Roof over a rover's electronics, which students want to watch while it runs. Datum: the middle of the rear post pair; x forward, y left.

- Posts with M5 threads at x = 0 and 358, y = ±115, 20 x 20 mm.
- A detector unit stands through the roof: x = 13 to 153, y = -126 to 14.
- The battery below it lies at x = 167 to 215, y = -89 to 45. It slides out to the right. Its two strap screws, at (191, 54) and (191, -98), need a key from above.
- A beacon, 1.4 N, stands at (129, 45) on two M4 screws 17 mm before and behind its middle, with its lead down the centre.
- A router, 1.4 N, is taped on at (281, 18).
- The tallest part under the roof stays 17 mm below it.
- Outdoors, no rain.

One a year.

Seeing through it settles the material: acrylic, 4 mm thick, cut by laser with all its holes in one go.

The plate is 390 x 250 mm, flush with the posts' outer faces at the front and sides. A notch from the right edge to y = 16 lets the detector unit through with 2 mm of air. It runs on to x = 223, so most of the battery and its right-hand strap screw are open from above. A 10 mm hole at (191, 54) lets a key down to the other one.

That leaves a strip 109 mm wide beside the notch. Under beacon, router and its own weight, as a beam 358 mm long, it sags about 1.8 mm; the 17 mm below allows for bouncing too. It is no place to lean on.

Behind the notch 8 mm of acrylic remains beside the post hole. Post holes are 5.5 mm and beacon holes 4.5 mm, loose enough that the screws don't crack the edges. The beacon's lead has a 10 mm hole.

The part in CadQuery (millimetres):

```python
"""Clear plate. The brief's datum, the middle of the rear post pair, is at x = -553, y = 0 here; z = 0 is the underside."""

import cadquery as cq

PROFILE = 20
HALF = PROFILE / 2
RAIL_Y = 115
RAIL_OUT = RAIL_Y + HALF
REAR_X = -553
CROSS_OFF = 36
REAR_CROSS = (-205, REAR_X - CROSS_OFF)
REAR_POSTS = (REAR_X, -195)
REAR_RAIL = (REAR_CROSS[1] - HALF, REAR_POSTS[1] + HALF)
CLEAR_T = 4
CLEAR_REAR, CLEAR_NOTCH = -575, (-542, -330, 16)
BATTERY_AT = (-362, -22)
STRAP_SCREW = 76
BEACON_AT = (-424, 45)
BEACON_SCREW_R = 17
CLEARANCE = {2: 2.4, 3: 3.4, 4: 4.5, 5: 5.5, 6: 6.6}

STRAP_FEET = [(BATTERY_AT[0], BATTERY_AT[1] + s * STRAP_SCREW) for s in (-1, 1)]

back, front, side = CLEAR_NOTCH
result = (
    cq.Workplane("XY")
    .polyline([(CLEAR_REAR, -RAIL_OUT), (back, -RAIL_OUT), (back, side), (front, side), (front, -RAIL_OUT),
               (REAR_RAIL[1], -RAIL_OUT), (REAR_RAIL[1], RAIL_OUT), (CLEAR_REAR, RAIL_OUT)])
    .close()
    .extrude(CLEAR_T)
    .edges("|Z")
    .fillet(2)
    .faces(">Z")
    .workplane(origin=(0, 0, 0))
    .pushPoints([(x, s * RAIL_Y) for x in REAR_POSTS for s in (-1, 1)])
    .hole(CLEARANCE[5])
    .faces(">Z")
    .workplane(origin=(*BEACON_AT, 0))
    .polarArray(BEACON_SCREW_R, 0, 360, 2)
    .hole(CLEARANCE[4])
    .faces(">Z")
    .workplane(origin=(0, 0, 0))
    .pushPoints([BEACON_AT, STRAP_FEET[1]])  # for the beacon's lead, and for the key to the battery strap
    .hole(10)
)
```
